Toothed belts drive all three slides of a robot. On each slide a grooved block takes the belt's teeth, and this part keeps them in the grooves. Three a robot, 900 a year.

Datum: middle of the block's upper edge, on the flat heel that this part is screwed to. The heel reaches down to −10 mm. Two M3 threads lie at x = ±4.5 mm, 6 mm down. The block is 24 mm long and 29 mm high. The widest belt runs from 12 to 27 mm down; its back stands 0.15 mm proud of the heel.

The belt pulls with up to 209 N along x. Reckon half of that, 105 N, as outward push from teeth trying to climb. Room is tightest on one slide at 24.6 mm along the belt, and on another at 6.7 mm outward from the heel. It extends 33 mm down.

The grooves carry the belt's pull, so only the outward push is left. It acts 13.5 mm below the screws and bends the part like a short shelf: 105 × 13.5 = 1,420 N mm. Through the two screw holes, 17.2 mm of width remains. At 3 mm thick the stress is 55 MPa, against about 190 MPa yield for 5052-H32.

With 3 mm heads on the M3 screws, the stack is 6 mm and fits the 6.7 mm room.

The outline matches the block, 24 × 29 mm, so the plate covers the belt's full width and stays 0.3 mm clear at each end in the tightest slide. As the belt stands 0.15 mm proud, the plate squeezes its back before it meets the heel.

A flat plate with two 3.4 mm holes is quickest by laser. The corners have 1.5 mm radii, and tumbling removes burrs that could cut the belt. It is then anodised.

CAD program (build123d, mm):

```python
"""Clamp plate."""

from functools import cache
from build123d import *

CLEAR = {3: 3.4, 4: 4.5, 5: 5.5, 6: 6.6, 8: 9.0}
CLAMP_L = 24
CLAMP_H = 29
CLAMP_PLATE = 3
CLAMP_PINCH = ((-4.5, -6), (4.5, -6))
CUT = Mode.SUBTRACT


def discs(points, d, mode=Mode.ADD):
    with Locations(*points):
        Circle(d / 2, mode=mode)


@cache
def make_clamp_plate():
    with BuildPart() as plate:
        with BuildSketch(Plane.XZ):
            with Locations((0, -CLAMP_H / 2)):
                RectangleRounded(CLAMP_L, CLAMP_H, 1.5)
            discs(CLAMP_PINCH, CLEAR[3], CUT)
        extrude(amount=-CLAMP_PLATE)
    return plate.part


result = make_clamp_plate()
```
